The plastic housing of a cold plate can't hold 5 bar by itself. It needs a stiff backing plate that spreads the pull of eighteen fasteners and stays outside the coolant.

Datum: centre of the plate's underside, which lies on the housing. Pressure acts over 77.2 x 66.8 mm and pushes up with 2.55 kN; the seal below tolerates 0.3 mm of bow. Hardened M3 clinch standoffs, 12 mm long, hang from the plate at (±11, ±36.5), (±21, ±36.5), (-34.7, ±37), (30.5, ±37), (±44.5, 0) and (±44.5, ±16.5), each pulling 640 N. They need sharp 4.2 mm holes and must still reach through the 8.3 mm housing into the base.

A 3 mm peg rises at (-40.5, -34). Keep clear of 13 mm springs at (0, ±42.3) and (±51.7, ±25), and of port barrels at y = ±8.25, 5.4 mm wide from |x| = 41.7 and 7 mm wide from |x| = 43.5 outward, with 12 mm wide blocks beyond |x| = 48.2. Dry indoor air. 20,000 a year.

Stiffness decides this part. Between screw rows 73 mm apart, 3.04 mm of steel bows about 0.15 mm at 5 bar, half of what the seal tolerates. The stress is near 110 MPa, well inside S355. The standoffs still reach 0.56 mm past the housing.

The outline is blanked in a die: 87.4 x 80.4 mm, with a lobe at each end out to x = ±47.7 to carry the end standoffs. Round notches clear the middle springs by 0.8 mm, and 9 mm wide slots with bevelled corners clear the port barrels.

Some standoff holes leave only 1.1 mm of steel to the edge, too little to punch, so all are drilled in a jig. Drilling follows tumbling, and the holes are masked when the plate is painted, because the clinch needs a sharp, bare edge. A 3.2 mm hole takes the peg.

The model, in FreeCAD:

```python
"""Top plate. Steel plate that backs the housing's roof; the standoffs' holes are left sharp for the clinch."""

import FreeCAD as App
import Part
from FreeCAD import Vector

STUD_X, STUD_Y, MID_STUD_Y = 51.7, 25, 42.3
STUDS = [(0, -MID_STUD_Y), (0, MID_STUD_Y), (-STUD_X, -STUD_Y), (STUD_X, STUD_Y), (-STUD_X, STUD_Y), (STUD_X, -STUD_Y)]
BODY_L = 87.4
BODY_W = 80.4
BODY_R = 1.9
PLATE_T = 3.04
LOBE_X, LOBE_Y, SPRING_NOTCH_R = 47.7, 20, 7.3
NOTCH_X, NOTCH_W, NOTCH_BEVEL, NOTCH_R = 41.1, 9, 2, 1.6
PEG = (-40.5, -34)
PEG_HOLE = 3.2
ROW_Y, KEY_Y, END_X = 36.5, 37, 44.5
PORT_PITCH = 16.5
SCREWS = ([(x, s * ROW_Y) for s in (-1, 1) for x in (-21, -11, 11, 21)]
          + [(x, s * KEY_Y) for s in (-1, 1) for x in (-34.7, 30.5)]
          + [(s * END_X, k * PORT_PITCH) for s in (-1, 1) for k in (-1, 0, 1)])
STANDOFF_D = 4.2
PORT_Y = PORT_PITCH / 2


def upright_edges(shape):
    return [e for e in shape.Edges if e.BoundBox.ZLength > PLATE_T / 2]


# The outline that housing and top plate share.
lobes = Part.makeBox(2 * LOBE_X, 2 * LOBE_Y, PLATE_T, Vector(-LOBE_X, -LOBE_Y, 0))
spring_notches = [Part.makeCylinder(SPRING_NOTCH_R, PLATE_T, Vector(x, y, 0)) for x, y in STUDS[:2]]
body = Part.makeBox(BODY_L, BODY_W, PLATE_T, Vector(-BODY_L / 2, -BODY_W / 2, 0))
body = body.fuse(lobes).cut(spring_notches).removeSplitter()
body = body.makeFillet(BODY_R, upright_edges(body))

y0, y1 = PORT_Y - NOTCH_W / 2, PORT_Y + NOTCH_W / 2
notch = Part.Face(Part.makePolygon([
    Vector(NOTCH_X, y0 + NOTCH_BEVEL, 0),
    Vector(NOTCH_X + NOTCH_BEVEL, y0, 0),
    Vector(BODY_L, y0, 0),
    Vector(BODY_L, y1, 0),
    Vector(NOTCH_X + NOTCH_BEVEL, y1, 0),
    Vector(NOTCH_X, y1 - NOTCH_BEVEL, 0),
    Vector(NOTCH_X, y0 + NOTCH_BEVEL, 0),
])).extrude(Vector(0, 0, PLATE_T))
notches = [notch, notch.mirror(Vector(0, 0, 0), Vector(1, 0, 0))]
notches += [n.mirror(Vector(0, 0, 0), Vector(0, 1, 0)) for n in notches]

plate = body.cut(notches)
plate = plate.makeFillet(NOTCH_R, [e for e in upright_edges(plate) if abs(e.CenterOfMass.y) < PORT_PITCH])

holes = [Part.makeCylinder(STANDOFF_D / 2, PLATE_T, Vector(x, y, 0)) for x, y in SCREWS]
holes.append(Part.makeCylinder(PEG_HOLE / 2, PLATE_T, Vector(*PEG, 0)))

result = plate.cut(holes)
Part.show(result)
```
